In the upper half of a stamping die, spacers between the shoe and the top plate pass the press's force down and bring the tool to the height that the press needs. This is the spacer for either side. From the tool's centre, x runs with the strip and y across it.

- Shoe and top plate are both 350 x 500 mm, with flat ground faces. A middle spacer, 39 mm high, shares the load.
- M12 screws run from the top plate into the shoe at x = ±146, y = ±70 and ±200.
- Moving screw heads in the shoe, reached by a key from above, take the room up to x = ±104.5.
- Four 38 mm guide posts are pressed into the shoe and drawn flush with its top, at x = ±104, y = ±207. One of them is at x = -100 instead.
- Clamps may grip under the top plate's front and rear edges, at y = ±250.
- Load: at most 150 kN. That is the tool's 276 kN, acting 12 mm off centre, if the middle spacer carried nothing.
- The need is 40 a year, in an oily press shop.

Equal height matters most here: a low spacer would carry nothing, and a high one would bend the plates. So the bars are milled from mild steel S235 and ground to 39 mm in one set with the middle spacer.

Each is 50 mm wide and centred on its screws, from x = 121 to 171. That leaves 16.5 mm to the moving screw heads and 4 mm to the plates' edge. But three of the guide posts reach 2 mm under the bars, and a post that stood proud would lift its bar. The posts must therefore be pressed in to 0.5 mm below the shoe's top, not flush as drawn.

The length is 455 mm, shorter than the plates. At front and rear the top plate overhangs by 22.5 mm, which gives the clamps a ledge.

Stress hardly counts. 50 x 455 mm less four holes is 22,200 mm², and 150,000 / 22,200 = 7 MPa. A stronger steel would gain nothing.

Four plain 13.5 mm holes let the M12 screws through to the shoe, so the bar needs no threads. The holes are symmetrical, and one drawing serves left and right, either way up. Upright corners are broken by 0.5 mm.

The model, in build123d:

```python
"""Upper side parallel. The origin is the middle of its underside, at x = 146 or -146 from the tool's centre."""

from build123d import *

CLEAR = {8: 9, 10: 11, 12: 13.5}
EDGE = 1
BREAK = 0.5  # chamfer on the upright corners
PARALLEL_H = 39
UPPER_PARALLEL_W, UPPER_PARALLEL_L = 50, 455
SIDE_SCREW_YS = (-200, -70, 70, 200)
UPPER_SIDE_HOLES = [(0, y) for y in SIDE_SCREW_YS]
UP = (Align.CENTER, Align.CENTER, Align.MIN)


def slab(width, length, thickness, corner=EDGE):
    """A plate on z = 0 with its upright corners broken."""
    body = Box(width, length, thickness, align=UP)
    chamfer(body.edges().filter_by(Axis.Z), corner)


def on_face(places, z):
    """Places on the underside (z = 0), or on the top face at z."""
    return Locations(*[Location((x, y, z), (0 if z else 180, 0, 0)) for x, y in places])


def holes(places, d, z=0, depth=None):
    with on_face(places, z):
        Hole(d / 2, depth)


with BuildPart() as parallel:
    slab(UPPER_PARALLEL_W, UPPER_PARALLEL_L, PARALLEL_H, BREAK)
    holes(UPPER_SIDE_HOLES, CLEAR[12])

result = parallel.part
```
